In a contactor's 50 Hz magnet this part is drawn 7 mm down onto a fixed core and takes the contact carrier with it, with a mean pull at 187 V of about 15 N when open and 120 N when closed, there against 62 N of springs. Taking the coil's centreline and the plane where the two halves meet as datum, the core offers outer faces from 23 to 34 mm out and, 0.2 mm below them, a middle face 20 mm wide, all 22 mm deep; the bobbin between them rises 11.2 mm above that plane, reaches 22.4 mm out and has a bore of at least 22.4 × 20.4 mm. The carrier straddles the part with cheeks 22.4 mm apart and a ceiling 23 to 23.1 mm above the pole faces, joined by a flat steel key of 11 × 1.2 mm that crosses 17.5 mm above them, and on opening the back strikes two rubber cushions 15 mm either side of centre. Yearly need is 100,000, for dry cabinets.

The armature carries the same alternating flux as the core, so it is also stamped from 0.5 mm electrical steel and riveted into a 22 mm stack; solid steel would heat up.

Its three legs match the core's faces: 20 mm in the middle and 11 mm outside. They are 12 mm long, which leaves 0.8 mm over the bobbin when the magnet is closed. Shorter than 11.2 mm, the back would land on plastic before the poles met. All three end in one plane, so they can be ground together. The core's lower middle face leaves the 0.2 mm air gap that keeps the armature from sticking when the coil is switched off.

The back is 11 mm high, as wide as an outer leg, because each half of it carries the same half of the flux. A slot of 11.2 × 1.28 mm runs through its middle for the key. It lies over the centre leg, where the flux parts to both sides, so it obstructs little. Being part of every stamping, it needs no machining, and the key can push in from the side.

CAD program (build123d, mm):

```python
"""Armature."""

from build123d import *

STACK, TONGUE, CORE_WINDOW, LEG = 22, 20, 13, 11
CORE_HALF = TONGUE / 2 + CORE_WINDOW + LEG
ARMATURE_LEGS = 12
RIVET_D = 3
RIVET_Y = (-28.5, -14, 14, 28.5)
KEY = (28, 11, 1.2)


def e_stack(legs, centre_leg):
    """An E of laminations with its back on z = 0 and its legs upward."""
    with BuildPart() as stack:
        with BuildSketch(Plane.YZ):
            Rectangle(2 * CORE_HALF, LEG + legs, align=(Align.CENTER, Align.MIN))
            with Locations((0, LEG)):
                Rectangle(TONGUE + 2 * CORE_WINDOW, legs, align=(Align.CENTER, Align.MIN), mode=Mode.SUBTRACT)
                Rectangle(TONGUE, centre_leg, align=(Align.CENTER, Align.MIN))
            with Locations(*[(y, LEG / 2) for y in RIVET_Y]):
                Circle(RIVET_D / 2 + 0.05, mode=Mode.SUBTRACT)
        extrude(amount=STACK / 2, both=True)
    return stack.part


stock = 0

with BuildPart() as armature:
    add(e_stack(ARMATURE_LEGS + stock, ARMATURE_LEGS + stock))
    with Locations((0, 0, LEG / 2)):
        Box(STACK, KEY[1] + 0.2, KEY[2] + 0.08, mode=Mode.SUBTRACT)

result = armature.part
```
